Each rotor of our 125 g toy drone needs a guard on its outward side. It keeps the blades off walls in a 0.5 m/s bump, even when one guard takes it all (0.016 J). Owners replace it with a screwdriver.

Datum: rotor axis, x outward, z = 0 on the shell's seam.
- Propeller: Ø136; its tips run between z 19 and 21.5.
- Pod: flat underside at z −6. Below it a round skirt, R14.3 at the top and 14.1 at its foot at z −17.5, with a 0.45 mm blend at its root.
- Motor barrel: R6.1, centred at x −13.84, joins the skirt inboard.
- 1.7 mm screws from below: one at x 16.6, 16 long, whose tip must reach z 4; two at R16.2, ±148° from x, 8 long, whose tips must reach z −1.

Stay within R100 of the axis. We need 400,000 a year.

A guard should give and spring back, so I mould it in polypropylene. A rim on the outward side, spanning 97°, sits level with the blade tips. It is 3.4 mm wide and 2.2 deep, with its edges rounded.

If the spokes rose evenly from the pod to the rim, they would pass close under the blade tips, and a push on the rim would lift them into the blades. So the three spokes stay low under the disc and rise steeply only past the blade tips. They are 2.6 mm wide, and their depth grows from 2.2 mm at the rim to 6 at the collar, where the bending is greatest. I estimate that the rim takes 7 N over about 6 mm before a spoke meets a blade. That is 0.021 J against the 0.016 J asked, and must be tested.

The collar is a horseshoe, R14.5 inside, open where the motor barrel is. It ends in two screwed ears, and a third screw sits at the outer lug. A chamfer inside clears the blend at the skirt's root.

CAD program (FreeCAD, mm):

```python
"""Guard. One arc at the height of the blades' tips. Its three spokes stay low until they have passed the tips, so that a bump doesn't lift them into the blades."""

import math
import FreeCAD as App
import Part
from FreeCAD import Vector

CLEAR_D = 2
LUG_AT = 16.6
BOWL = -6
SKIRT_R = 14.1
LEAD_IN = 0.3
PROP_TOP = 21
GUARD_R, GUARD_RIM, GUARD_SPOKE, GUARD_ANGLE, GUARD_EDGE = 80.7, 3.4, 2.6, 48.5, 1.05
COLLAR_T, GUARD_T = 6, 2.2  # the spokes taper in depth from the collar to the rim
SPOKE_TOP = ((22, BOWL, 20), (72.5, 4, 10), (76.2, PROP_TOP, 3.2))  # radius, height and blend of each bend
SPOKE_UNDER = ((22, BOWL - COLLAR_T, 26), (75.8, 0.4, 13.5), (78.5, PROP_TOP - GUARD_T, 1.1))
GUARD_CORNER, GUARD_FORK, GUARD_ROOT_BLEND = 2.5, 4.5, 1.2
COLLAR_R, COLLAR_W, COLLAR_ANGLE, GUARD_PAD = SKIRT_R + 0.4, 2.6, 62, 5
EAR_R = 16.2
EAR_ANGLE = 148
EAR_D = 4.4
EAR_T = 3
ORIGIN, UP = Vector(0, 0, 0), Vector(0, 0, 1)


def polar(radius, degrees):
    return radius * math.cos(math.radians(degrees)), radius * math.sin(math.radians(degrees))


def ears():
    """Where the two ends of a guard's collar are screwed to its pod."""
    return [polar(EAR_R, side * EAR_ANGLE) for side in (1, -1)]


def arc(centre, start, end):
    """The shorter arc round a centre."""
    middle = (start + end) * 0.5 - centre
    middle.normalize()
    return Part.Arc(start, centre + middle * (start - centre).Length, end).toShape()


def guard_slope(bends, reach=GUARD_R + GUARD_RIM):
    """The line of the spokes from the collar to the rim, along their top or their underside."""
    points = [Vector(-COLLAR_R, 0, bends[0][1])]
    points += [Vector(-r, 0, z) for r, z, _ in bends]
    points += [Vector(-reach, 0, bends[-1][1])]
    edges, start = [], points[0]
    for i, (_, _, radius) in enumerate(bends, 1):
        before = (points[i - 1] - points[i]).normalize()
        after = (points[i + 1] - points[i]).normalize()
        half = before.getAngle(after) / 2
        centre = points[i] + (before + after).normalize() * (radius / math.sin(half))
        a = points[i] + before * (radius / math.tan(half))
        b = points[i] + after * (radius / math.tan(half))
        edges += [Part.makeLine(start, a), arc(centre, a, b)]
        start = b
    return edges + [Part.makeLine(start, points[-1])], points[0], points[-1]


def blend(radius, offset, out, across, degrees=0):
    """A rounded corner between a ring and a line beside a spoke: its centre, its end on the line and its end on the ring."""
    distance, y = radius + out, offset + across
    x = math.sqrt(distance**2 - y**2)
    turn = App.Rotation(UP, degrees)
    points = Vector(x, y, 0), Vector(x, offset, 0), Vector(x, y, 0) * (radius / distance)
    return [turn.multVec(p) for p in points]


def sector(inner, outer, angle):
    """A piece of a ring, as deep as the collar."""
    a, b, c = [Vector(*polar(outer, t), BOWL - COLLAR_T) for t in (-angle, 0, angle)]
    d, e, f = [Vector(*polar(inner, t), BOWL - COLLAR_T) for t in (angle, 0, -angle)]
    wire = Part.Wire([Part.Arc(a, b, c).toShape(), Part.makeLine(c, d), Part.Arc(d, e, f).toShape(), Part.makeLine(f, a)])
    return Part.Face(wire).extrude(Vector(0, 0, COLLAR_T))


def collar_arms():
    """The collar's arms reach round the pod to an ear each, and taper as their load falls"""
    start, end = polar(COLLAR_R, COLLAR_ANGLE)[0], ears()[0][0] + EAR_D / 2
    bottom = BOWL - COLLAR_T
    arms = sector(COLLAR_R, COLLAR_R + COLLAR_W, EAR_ANGLE)
    for x, y in ears():
        arms = arms.fuse(Part.makeCylinder(EAR_D / 2, COLLAR_T, Vector(x, y, bottom)))
    arms = arms.removeSplitter()
    arms = arms.cut(Part.makeCylinder(COLLAR_R, COLLAR_T, Vector(0, 0, bottom)))
    arms = arms.cut(sector(COLLAR_R / 2, 2 * COLLAR_R, COLLAR_ANGLE - 4))
    taper = [(start, bottom), (end, BOWL - EAR_T), (-2 * EAR_R, BOWL - EAR_T), (-2 * EAR_R, bottom), (start, bottom)]
    taper = Part.Face(Part.makePolygon([Vector(x, -2 * EAR_R, z) for x, z in taper]))
    arms = arms.cut(taper.extrude(Vector(0, 4 * EAR_R, 0)))
    for x, y in ears():
        arms = arms.cut(Part.makeCylinder(CLEAR_D / 2, COLLAR_T - BOWL, Vector(x, y, bottom)))
    return arms


outside, inside, root = GUARD_R + GUARD_RIM / 2, GUARD_R - GUARD_RIM / 2, COLLAR_R + COLLAR_W

top, top_start, top_end = guard_slope(SPOKE_TOP)
under, under_start, under_end = guard_slope(SPOKE_UNDER)
profile = Part.Wire(top + [Part.makeLine(top_end, under_end)] + under[::-1] + [Part.makeLine(under_start, top_start)])
guard = Part.Face(profile).revolve(ORIGIN, UP, 360)

# the plan's rounded corners
side = GUARD_SPOKE / 2
pad, pad_r = Vector(LUG_AT + 0.5, 0, 0), GUARD_PAD / 2
fork = blend(inside, side, -GUARD_FORK, GUARD_FORK)
corner = blend(inside, -side, -GUARD_CORNER, -GUARD_CORNER, GUARD_ANGLE)
tip = blend(outside, side, -GUARD_CORNER - GUARD_SPOKE, -GUARD_CORNER - GUARD_SPOKE, GUARD_ANGLE)
inner_root = blend(root, -side, GUARD_ROOT_BLEND, -GUARD_ROOT_BLEND, GUARD_ANGLE)
outer_root = blend(root, side, GUARD_ROOT_BLEND, GUARD_ROOT_BLEND, GUARD_ANGLE)
collar_end = blend(root, 0, -GUARD_ROOT_BLEND, -GUARD_ROOT_BLEND, COLLAR_ANGLE)
pad_root = [p + pad for p in blend(pad_r, side, GUARD_ROOT_BLEND, GUARD_ROOT_BLEND)]

# the blend between the collar and the lug's pad
far, near = root + GUARD_ROOT_BLEND, pad_r + GUARD_ROOT_BLEND
neck_x = (far**2 - near**2 + pad.x**2) / (2 * pad.x)
neck = Vector(neck_x, math.sqrt(far**2 - neck_x**2), 0)
neck_collar, neck_pad = neck * (root / far), pad + (neck - pad) * (pad_r / near)

half = [
    Part.makeLine(ORIGIN, collar_end[1]),
    arc(*collar_end),
    arc(ORIGIN, collar_end[2], outer_root[2]),
    arc(outer_root[0], outer_root[2], outer_root[1]),
    Part.makeLine(outer_root[1], tip[1]),
    arc(*tip),
]
rim = arc(ORIGIN, tip[2], Vector(tip[2].x, -tip[2].y, 0))
outline = Part.Wire(half + [rim] + [e.mirror(ORIGIN, Vector(0, 1, 0)) for e in reversed(half)])
window = Part.Wire([
    arc(*fork),
    arc(ORIGIN, fork[2], corner[2]),
    arc(corner[0], corner[2], corner[1]),
    Part.makeLine(corner[1], inner_root[1]),
    arc(*inner_root),
    arc(ORIGIN, inner_root[2], neck_collar),
    arc(neck, neck_collar, neck_pad),
    arc(pad, neck_pad, pad_root[2]),
    arc(pad_root[0], pad_root[2], pad_root[1]),
    Part.makeLine(pad_root[1], fork[1]),
])
plan, *windows = [
    Part.Face(w).translated(Vector(0, 0, -2 * PROP_TOP)).extrude(Vector(0, 0, 4 * PROP_TOP))
    for w in (outline, window, window.mirror(ORIGIN, Vector(0, 1, 0)))
]
for w in windows:
    plan = plan.cut(w)
guard = guard.common(plan).Solids[0]

rims = []
for f in guard.Faces:
    u0, u1, v0, v1 = f.ParameterRange
    if abs(f.normalAt((u0 + u1) / 2, (v0 + v1) / 2).z) < 0.01:
        for e in f.Edges:
            t = (e.FirstParameter + e.LastParameter) / 2
            middle = e.valueAt(t)
            if abs(e.tangentAt(t).z) < 0.999 and math.hypot(middle.x, middle.y) > COLLAR_R + 0.05:
                rims.append(e)
guard = guard.makeFillet(GUARD_EDGE, rims)
guard = guard.fuse(collar_arms()).removeSplitter()

# the collar's lead-in, which clears the blend at the skirt's root
lead_in = [
    Vector(-COLLAR_R + LEAD_IN, 0, BOWL - 2 * LEAD_IN),
    Vector(-COLLAR_R - 2 * LEAD_IN, 0, BOWL + LEAD_IN),
    Vector(-COLLAR_R + LEAD_IN, 0, BOWL + LEAD_IN),
]
lead_in = Part.Face(Part.makePolygon(lead_in + lead_in[:1]))
guard = guard.cut(lead_in.revolve(ORIGIN, UP, 360))
guard = guard.cut(Part.makeCylinder(CLEAR_D / 2, 2 * PROP_TOP, Vector(LUG_AT, 0, -PROP_TOP)))

result = guard
Part.show(result)
```
